Please draw the transport cover for a motor's shaft end. The fit on that shaft is ground to hundredths, and customers reject it if it arrives nicked or rusty.

From the shaft's shoulder, y = 0, the end is 19 mm in diameter and 40 mm long. Its key is already fitted: 6 mm wide, from 7 to 37 mm out, with its top 12 mm from the axis. The shoulder is 25 mm in diameter and lies in a round recess of 47 mm, whose edge is 3 mm further out.

It is pushed on by hand over an oiled shaft, must not fall off in the carton, and is pulled off along the shaft. 1,200 a year.

Soft LDPE cannot mark a ground shaft, and it stretches enough to hold on an oily one. The cover is an injection-moulded sleeve with 1 mm walls, closed at its tip.

It is 42.5 mm long, which leaves 1.5 mm of air in front of the shaft's end. A hollow ridge along one side makes room for the key, with at least 0.4 mm above it.

The bore has draft and stays clear of the shaft. Three ribs grip instead, with crests on 18.6 mm against the 19 mm shaft. They are 25 mm long and their crests run parallel to the shaft, so they hold it evenly and the cover does not wobble. A 2.5 mm lead-in starts them.

A 30.5 mm collar surrounds the mouth; the mould parts there, and it fits the 47 mm recess with 8 mm all round. The gate sits in a dimple 0.25 mm deep at the tip.

The model, in build123d:

```python
"""Shaft protector. Its mouth is at y = 0, on the shaft's shoulder; the shaft points forward, to -Y, and its key to +Z."""

import math
from build123d import *

SHAFT_D, SHAFT_L = 19, 40
CAP_WALL, CAP_BLEND, DRAFT = 1, 0.4, 0.6
PROTECTOR_L, PROTECTOR_COLLAR_D, PROTECTOR_R = 42.5, 30.5, 2
RIDGE_W, RIDGE_Z, RIDGE_L, RIDGE_R, RIDGE_EDGE_R = 9, 13.4, 40, 3, 1
DIMPLE_D, DIMPLE_DEPTH, GATE_D = 3.5, 0.25, 1.2
CAP_PLAY, CAP_GRIP = 0.3, 0.4  # the bore is clear; three ribs in it grip, and the wall springs between them
RIB_LEAD_IN = 2.5
RIB_ANGLES = (60, 180, 300)
LONG_RIB_L, LONG_RIB_H, LONG_RIB_CREST = 25, 0.8, 0.3  # the protector's, with crests parallel to the shaft


def across(y):
    """The plane across the axis at y; its normal points forward."""
    return Plane.XZ.offset(-y)


def half_section(corners):
    """Half of a turned section from corners (diameter, y); a third value chamfers that corner."""
    with BuildSketch() as section:
        Polygon(*[(d / 2, y) for d, y, *_ in corners], align=None)
        for d, y, *size in corners:
            if size:
                chamfer(vertices().sort_by_distance((d / 2, y, 0))[0], size[0])
    return section.sketch


TAPER = math.tan(math.radians(DRAFT))


def long_ribs(floor):
    """The protector's ribs: their flanks have draft, their crests grip the shaft evenly, and they end in a lead-in."""
    crest = (SHAFT_D - CAP_GRIP) / 2
    root, end = crest + LONG_RIB_H, floor + LONG_RIB_L
    with BuildPart() as rib:
        for y, width, height in ((floor, LONG_RIB_CREST + 2 * LONG_RIB_L * TAPER, LONG_RIB_H), (end, LONG_RIB_CREST, LONG_RIB_H),
                                 (end + RIB_LEAD_IN, LONG_RIB_CREST / 2, LONG_RIB_H / 10)):
            with BuildSketch(across(y)):
                Polygon((width / 2, root - height), ((width + height / 2) / 2, root), (-(width + height / 2) / 2, root), (-width / 2, root - height), align=None)
        loft(ruled=True)
    return [Rot(0, a, 0) * rib.part for a in RIB_ANGLES]


def protector_body(wall):
    """The sleeve with its ridge for the key: the outside (wall 0), or the room inside it."""
    mouth_r = (SHAFT_D + CAP_PLAY) / 2 + SHAFT_L * TAPER + CAP_WALL - wall
    with BuildPart() as ridge:
        with BuildSketch(across(0)):
            Rectangle(RIDGE_W - 2 * wall + 2 * RIDGE_L * TAPER, RIDGE_Z - wall + RIDGE_L * TAPER, align=(Align.CENTER, Align.MIN))
        extrude(amount=RIDGE_L - wall, taper=DRAFT)
        fillet(faces().sort_by(Axis.Y)[0].edges().sort_by(Axis.X)[::3], RIDGE_R - wall)
        if not wall:
            fillet(faces().sort_by(Axis.Z)[-1].edges().sort_by(Axis.Y)[:-1], RIDGE_EDGE_R)
    with BuildPart() as body:
        with BuildSketch(across(0)):
            Circle(mouth_r)
        extrude(amount=PROTECTOR_L - wall, taper=DRAFT)
        fillet(edges().sort_by(Axis.Y)[0], PROTECTOR_R - wall)
        add(ridge.part)
        if not wall:
            fillet([e for e in edges(Select.NEW) if e.center().Y < -CAP_WALL], CAP_BLEND)
    return body.part


with BuildPart() as protector:
    add(protector_body(0))
    with BuildSketch(across(0)):
        Circle(PROTECTOR_COLLAR_D / 2)
    extrude(amount=CAP_WALL, taper=2 * DRAFT)
    fillet(faces().filter_by(Axis.Y).sort_by(Axis.Y)[-2].inner_wires().edges(), CAP_BLEND)  # root of the collar
    add(protector_body(CAP_WALL), mode=Mode.SUBTRACT)
    add(long_ribs(CAP_WALL - PROTECTOR_L))
    tip, floor = -PROTECTOR_L, DIMPLE_DEPTH - PROTECTOR_L  # a dimple round the gate's pip
    revolve(half_section([(GATE_D, tip), (DIMPLE_D, tip), (DIMPLE_D - 1, floor), (GATE_D + 0.2, floor)]), Axis.Y, mode=Mode.SUBTRACT)

result = protector.part
```
